Staff teach a robot arm by taking hold of its last link and leading it, and this is the handle they hold. It mounts on a cylinder 88 mm across. Its datum is a 3.4 mm hole in that cylinder, out of which the buttons' lead comes; M3 threads lie 6 mm above and 6 mm below it. The cylinder ends 17 mm above the hole, and 29 mm below it the next link turns past.

The handle holds two sealed key switches, one on each side. Each is 6 mm thick and tapers from about 28 to 20 mm over its 22 mm length. Count on a hand pushing 100 N at the outer end in any direction, indoors, with rough users. One goes on each of 100 arms a year.

A hand needs something to close on, so the grip stands 39 mm out from the cylinder, 26 mm thick. It narrows from 36.5 mm high at the root to 24 mm at the tip. The lower edge stops 20.5 mm under the lead hole, clear of the link that turns there.

It is printed in PETG, lying on its side. The layers then run out along the handle, so a push from any side bends it along them and doesn't peel them apart.

Two M3 screws go in from the tip through 6 mm bores and seat 6 mm from the cylinder. A sideways push of 100 N makes 3.9 N m at the root. Over half the width that is about 150 N a screw, or 10 MPa under each head. The switches lie in pockets 5 mm deep, which leave a 16 mm core between them. The lead runs up the middle between the screws to a cross hole that opens into both pockets.

The model, in FreeCAD:

```python
"""Grip. The handle by which the arm is led and taught, along x.
The origin is on the cylinder's axis, z runs up along it, and the lead hole lies at z = 81."""

import FreeCAD as App
import Part
from FreeCAD import Vector

FLANGE_DROP = 107
METRIC = {3: {"clear": 3.4}}
FLANGE = {"d": 88}
GRIP = {"reach": 83, "root": (59, 97), "tip": (69, 93), "wide": 26, "screws": (75, 87), "seat": 50, "lead": 81, "button": (56, 78), "sunk": 5}

X, Y, Z = Vector(1, 0, 0), Vector(0, 1, 0), Vector(0, 0, 1)


def pin(d, low, high, at=Vector(0, 0, 0), along=Z):
    return Part.makeCylinder(d / 2, high - low, at + along * low, along)


def grip_outline(thick, inset=0, x=(FLANGE["d"] / 2 - 4, GRIP["reach"]), corner=4):
    """The grip seen from its side, or the part of it between two radii, as a plate centred on y = 0."""
    def edge(k, at):
        root, tip = GRIP["root"][k], GRIP["tip"][k]
        return root + (tip - root) * (at - FLANGE["d"] / 2) / (GRIP["reach"] - FLANGE["d"] / 2) + inset * (1 - 2 * k)

    points = [(x[0], edge(0, x[0])), (x[1], edge(0, x[1])), (x[1], edge(1, x[1])), (x[0], edge(1, x[0]))]
    wire = Part.makePolygon([Vector(px, -thick / 2, pz) for px, pz in points + points[:1]])
    plate = Part.Face(wire).extrude(Y * thick)
    corners = [e for e in plate.Edges if e.BoundBox.YLength > thick / 2 and (inset or e.CenterOfMass.x > x[1] - 0.01)]
    return plate.makeFillet(corner, corners)


grip = grip_outline(GRIP["wide"])
grip = grip.makeChamfer(1.2, [e for e in grip.Edges if abs(abs(e.CenterOfMass.y) - GRIP["wide"] / 2) < 0.01])
grip = grip.cut(pin(FLANGE["d"], 0, FLANGE_DROP)).cut(pin(200, 0, GRIP["root"][0] + 1.5))

pocket = grip_outline(2 * GRIP["sunk"], 2.8, (GRIP["button"][0] - 0.2, GRIP["button"][1] + 0.2), 4.2)
for way in (1, -1):
    grip = grip.cut(pocket.translated(Y * (way * GRIP["wide"] / 2)))

for z in GRIP["screws"]:
    grip = grip.cut(pin(METRIC[3]["clear"], 0, GRIP["seat"], Z * z, X))
    grip = grip.cut(pin(6, GRIP["seat"], 90, Z * z, X))

grip = grip.cut(pin(3.4, 0, GRIP["button"][0] + 8, Z * GRIP["lead"], X))
grip = grip.cut(pin(4, -GRIP["wide"] / 2, GRIP["wide"] / 2, Vector(GRIP["button"][0] + 7, 0, GRIP["lead"]), Y))

result = grip.removeSplitter()
Part.show(result)
```
